Two of these carry a rollator's shopping bag, one at each side, from the tubes that hold the seat.

- Datum: the centre of the seat tube, which is 22 mm in diameter and runs fore and aft.
- Between the seat's cloth and the stop at the tube's front end, 26 mm of the tube is free.
- The stop is 28 mm in diameter. It must keep the bag on in use, yet the user must be able to take the bag off over it without tools.
- The bag's side is straight cloth from 100 to 187 mm below the datum. It leans inwards by 9° toward the bottom, in line with the tube's side.
- Load: 20 N each, with jolts from kerbs.
- It gets wet, and must not scratch the tube's coating.
- Yearly need: 120,000.

Webbing is soft on the coating, needs no hardware and can be sewn to the bag. I use a strip 20 mm wide and 1 mm thick, which sits in the 26 mm of free tube with room at each edge. It is cut to about 255 mm.

From the bag's side the strip runs up 140 mm, goes round the tube and comes back onto itself, where a 30 mm lap is sewn. Its lowest 37 mm or so lies on the straight part of the bag for the other seam. At 20 N both seams are lightly loaded, which leaves room for jolts.

The loop closes about 44 mm below the tube's centre and not tight against it. Inside it measures some 125 mm round, while the stop's edge is 88 mm round. Hanging under load, the loop is drawn narrow and stays behind the stop; spread by hand, it passes over.

CAD program (CadQuery, mm):

```python
"""Bag hanger. The origin is the seat tube's centre and z runs along the tube; y runs up the bag's side, which leans 9 degrees in use."""

from math import cos, radians, sin
import cadquery as cq

SEAT_RAIL_D = 22
CLOTH_T = 1
HANGER_W = 20
WRAP_R = SEAT_RAIL_D / 2 + CLOTH_T / 2

start = (-WRAP_R, -140)


def hanger_path():
    """Up from the bag's side, round the seat rail and back onto itself, where it is sewn."""
    back, knee = 30, 10
    close = (WRAP_R * (1 + cos(radians(back))) - knee * (1 - cos(radians(back))) - CLOTH_T - 0.04) / sin(radians(back))
    top = radians(90 - back / 2)
    return (
        cq.Workplane("XY")
        .moveTo(*start)
        .lineTo(-WRAP_R, 0)
        .threePointArc(
            (WRAP_R * cos(top), WRAP_R * sin(top)),
            (WRAP_R * cos(radians(back)), -WRAP_R * sin(radians(back))),
        )
        .polarLine(close, -90 - back)
        .tangentArcPoint((-knee * (1 - cos(radians(back))), -knee * sin(radians(back))))
        .vLine(-1.5 * HANGER_W)
        .wire()
    )


result = (
    cq.Workplane("XZ", origin=(*start, 0))
    .rect(CLOTH_T, HANGER_W)
    .sweep(hanger_path(), transition="transformed")
)
```
